Shaft for a 3000 rpm servo motor, 12,000 a year. Datum: mounting face z = 0, output end positive.

Along the axis it meets:
- customer's coupling: 24 h6, 50 mm usable, tip at z = 55;
- optional seal for a 30 mm shaft, about z = -1;
- front bearing, bore 30, z = -8.1 to -24.1, which locates the shaft and is already in its housing when the shaft enters from behind;
- rotor packs, bore 36 with a flat 17.02 from the axis, z = -28 to -94, between two round-bored rings 1.5 thick;
- rear bearing, bore 20, z = -102 to -116;
- brake hub, bore 17, with a 5 × 5 × 12 key, in the space z = -123 to -137;
- encoder coupling, bore 8 with a flat 3.42 from the axis, starting at z = -140, 5 mm engaged.

Loads: 980 N radial and 490 N toward the rear at the tip, 21.5 N m peak, 12.3 N m at the brake.

The rotor packs, rear bearing and hubs go on from the rear, so the diameters fall that way: 36.06, 26, 20.01, 19.6, 16.98 and 7.98 mm. One 39 mm shoulder, 2.4 mm wide, stops the front bearing on one side and the rotor on the other.

C45 bar is turned in two chuckings and the seats are ground. Nominal bending stress is highest where the 24 mm end meets the collar: 980 N × 50 mm over 1,357 mm³ is 36 MPa. An R0.8 fillet there keeps the notch factor near two, which C45 bears easily.

The seal collar is 29.9 mm, so it slides through the 30 mm bearing. A circlip groove in front of that bearing takes the rearward thrust, and another holds the brake hub.

The keyway is sunk 3 mm; at 12.3 N m the key carries about 1,450 N. The flat on the rotor seat sets the packs' angle, and the one on the 8 mm end turns the coupling.

The model, in CadQuery:

```python
"""Shaft."""

import math
import cadquery as cq

LEAD_IN = 0.5
PLAY = 0.02  # off the diameters of the brake hub's and the coupling's seats
DRILL_POINT = 140
FRONT_BEARING, FRONT_BEARING_AT = (30, 62, 16), -8.1  # 6206
FRONT_SEAT = FRONT_BEARING_AT - FRONT_BEARING[2]
CORE_BORE = 36
CORE_FIT = 0.06
CORE_AT = -28
CORE_FLAT = 17
END_RING_T = 1.5
END_D, END_L, TIP, COLLAR_D = 24, 50, 55, 29.9
CENTRE_HOLE, CENTRE_CONE, CENTRE_DEPTH = 2.5, 4.6, 5
STOP_D, STEP_D, STEP_AT, NECK_D = 39, 26, -97.5, 19.6
REAR_BEARING, REAR_BEARING_AT = (20, 47, 14), -102  # 6204
BEARING_FIT = 0.01  # k5
HUB_BORE = 17
HUB_AT = -123
HUB_ROOM = 14
KEY = (5, 5, 12)
KEY_SUNK = 3
STUB_D, STUB_AT, STUB_L, STUB_FLAT = 8, -140, 5, 3.4
FRONT_CLIP, HUB_CLIP = (28.6, 1.5, 5, 3.5, 2, 4, 4.2), (16.2, 1, 3.8, 2.3, 1.7, 3.4, 3.3)
HUB_L = HUB_ROOM - 0.3


def slope(length, angle):
    return abs(length) * math.tan(math.radians(angle))


def on_top(x, y, z):
    """A place facing +y, with its z pointing out of the shaft and its x along it."""
    return cq.Plane(origin=(x, y, z), xDir=(0, 0, 1), normal=(0, 1, 0))


CORE_FRONT = CORE_AT + END_RING_T
FLAT_FRONT = CORE_AT + END_RING_T / 3
SHAFT_FRONT = [(END_D / 2 - 1, TIP), (END_D / 2, TIP - 1), (END_D / 2, TIP - END_L), (COLLAR_D / 2 - 0.8, TIP - END_L), (COLLAR_D / 2, TIP - END_L - 0.8), (COLLAR_D / 2, FRONT_BEARING_AT + 0.8),
               ((FRONT_BEARING[0] + BEARING_FIT) / 2, FRONT_BEARING_AT + 0.4), ((FRONT_BEARING[0] + BEARING_FIT) / 2, FRONT_SEAT), (STOP_D / 2, FRONT_SEAT), (STOP_D / 2, CORE_FRONT)]


def stepped(*steps):
    """A contour toward +z through (diameter, where it begins), with a chamfer on each shoulder; the last only ends it."""
    points = []
    for (d, z), (_, end) in zip(steps, steps[1:]):
        lead = min(LEAD_IN, d / 2 - points[-1][0]) if points else LEAD_IN
        points += [p for p in ((d / 2 - lead, z), (d / 2, z + lead), (d / 2, end)) if not points or math.dist(p, points[-1]) > 1e-6]
    return points


SHAFT_REAR = stepped((STUB_D - PLAY, STUB_AT - STUB_L), (HUB_BORE - PLAY, STUB_AT), (NECK_D, HUB_AT), (REAR_BEARING[0] + BEARING_FIT, REAR_BEARING_AT - REAR_BEARING[2] - 1),
                     (STEP_D, REAR_BEARING_AT), (CORE_BORE + CORE_FIT, STEP_AT), (STOP_D, CORE_FRONT))
CLIP_GROOVES = [(FRONT_CLIP[0] / 2, FRONT_BEARING_AT, FRONT_BEARING_AT + FRONT_CLIP[1] + 0.1), (HUB_CLIP[0] / 2, HUB_AT - HUB_ROOM - HUB_CLIP[1] - 0.1, HUB_AT - HUB_ROOM)]
KEY_AT = HUB_AT - HUB_L / 2

cone = (CENTRE_CONE - CENTRE_HOLE) / 2 / slope(1, 30)
centre = [(0, TIP - CENTRE_DEPTH - slope(CENTRE_HOLE / 2, 90 - DRILL_POINT / 2)), (CENTRE_HOLE / 2, TIP - CENTRE_DEPTH), (CENTRE_HOLE / 2, TIP - cone), (CENTRE_CONE / 2, TIP)]
shaft = (
    cq.Workplane("XZ")
    .polyline([*centre, *SHAFT_FRONT, *SHAFT_REAR[::-1], (0, STUB_AT - STUB_L)])
    .close()
    .revolve(360, (0, 0), (0, 1))
    .edges(cq.selectors.BoxSelector(
        (-END_D / 2 - 0.5, -END_D / 2 - 0.5, TIP - END_L - 0.1),
        (END_D / 2 + 0.5, END_D / 2 + 0.5, TIP - END_L + 0.1),
        boundingbox=True,
    ))
    .fillet(0.8)
)
for floor, low, high in CLIP_GROOVES:
    shaft = shaft.cut(cq.Workplane("XY", origin=(0, 0, low)).circle(floor + 2).circle(floor).extrude(high - low))

keyway = cq.Workplane(on_top(0, HUB_BORE / 2, KEY_AT)).slot2D(KEY[2], KEY[0]).extrude(-KEY_SUNK)
stub_flat = cq.Workplane("XY", origin=(0, STUB_FLAT, STUB_AT - STUB_L)).box(STUB_D, STUB_D, STUB_L, centered=(True, False, False))
core_flat = cq.Workplane("XY", origin=(0, CORE_FLAT, STEP_AT)).box(CORE_BORE, CORE_BORE, FLAT_FRONT - STEP_AT, centered=(True, False, False))

result = shaft.cut(keyway).cut(stub_flat).cut(core_flat)
```
